Hire trolleys travel in vans at any angle, and the battery must not shift. This part holds it to a flat cover. Datum: centre of the cover's upper face; x lengthwise, in mm.

- Battery: 180 × 70 × 42, 1.25 kg, centred on the datum.
- A foam pad, 160 × 30, lies on top and is 4 thick when squeezed.
- M4 screws come up through the cover at x ±102.5, y 0. Only their heads can be reached once everything is in place.
- The battery's leads leave one end between y -26 and -30.
- Battery and holder pass together through a 224 × 77 opening.
- A steel deck lies 49.5 above the cover.
- Dry rooms; 300 a year.

The strap has to hold the pack in all directions while being screwed from one side. I bend it from 1.5 mm DC01, zinc plated, as a bridge with a foot at each end. The feet have 5.4 mm holes for clinch nuts, because nobody can hold a loose nut there.

Inside height is 46 mm, the 42 mm pack plus the squeezed pad. The top comes to 47.5 mm, which leaves 2 mm under the deck. The legs stand 0.5 mm from the pack's ends. Two lips, 100 mm long, reach 8.5 mm down past its upper edges and stop it sliding sideways.

The legs are only 40 mm wide, so the leads leave freely beside one of them. Feet end at ±110 mm and lips at ±37 mm, so everything passes through the opening. The feet are bent first, then lips and legs.

CAD program (OpenSCAD, mm):

```openscad
// Battery strap.

$fn = 96;

CLINCH_D = 5.4;
BATTERY = [180, 70, 42];
STRAP_W = 40;
STRAP_T = 1.5;
STRAP_FOOT = 110;
STRAP_SCREW = 102.5;
STRAP_PLAY = 0.5;
STRAP_LIP = [100, 14];
PAD = [160, 30, 6];
PAD_SQUEEZE = 2;
STRAP_IN = BATTERY[0] / 2 + STRAP_PLAY;
STRAP_SIDE = BATTERY[1] / 2 + STRAP_PLAY;
STRAP_H = BATTERY[2] + PAD[2] - PAD_SQUEEZE + STRAP_T;
SIDES = [-1, 1];

t = STRAP_T;
eps = 0.01;

// Section of a right-angled bend about centre, in the quadrant with the signs given.
module bend(centre, quadrant, t) {
    translate(centre)
        intersection() {
            difference() {
                circle(2 * t);
                circle(t);
            }
            translate([min(quadrant[0], 0) * 2 * t, min(quadrant[1], 0) * 2 * t])
                square(2 * t);
        }
}

// Section across the battery: the top with a lip down each side.
module lip_section() {
    translate([-(STRAP_SIDE - t), STRAP_H - t])
        square([2 * (STRAP_SIDE - t), t]);
    for (m = [0, 1])
        mirror([m, 0]) {
            bend([STRAP_SIDE - t, STRAP_H - 2 * t], [1, 1], t);
            translate([STRAP_SIDE, STRAP_H - STRAP_LIP[1]])
                square([t, STRAP_LIP[1] - 2 * t]);
        }
}

// Section along the battery: the top, with a leg and a foot at each end.
module strap_section() {
    translate([-(STRAP_IN - t), STRAP_H - t])
        square([2 * (STRAP_IN - t), t]);
    for (m = [0, 1])
        mirror([m, 0]) {
            bend([STRAP_IN - t, STRAP_H - 2 * t], [1, 1], t);
            translate([STRAP_IN, 2 * t])
                square([t, STRAP_H - 4 * t]);
            bend([STRAP_IN + 2 * t, 2 * t], [-1, -1], t);
            translate([STRAP_IN + 2 * t, 0])
                square([STRAP_FOOT - STRAP_IN - 2 * t, t]);
        }
}

module strap() {
    difference() {
        union() {
            translate([-(STRAP_IN - t), -(STRAP_SIDE - t), STRAP_H - t])
                cube([2 * (STRAP_IN - t), 2 * (STRAP_SIDE - t), t]);
            rotate([90, 0, 90])
                linear_extrude(STRAP_LIP[0], center = true)
                    lip_section();
            rotate([90, 0, 0])
                linear_extrude(STRAP_W, center = true)
                    strap_section();
        }
        for (s = SIDES)
            translate([s * STRAP_SCREW, 0, -eps])
                cylinder(d = CLINCH_D, h = t + 2 * eps);
    }
}

strap();
```
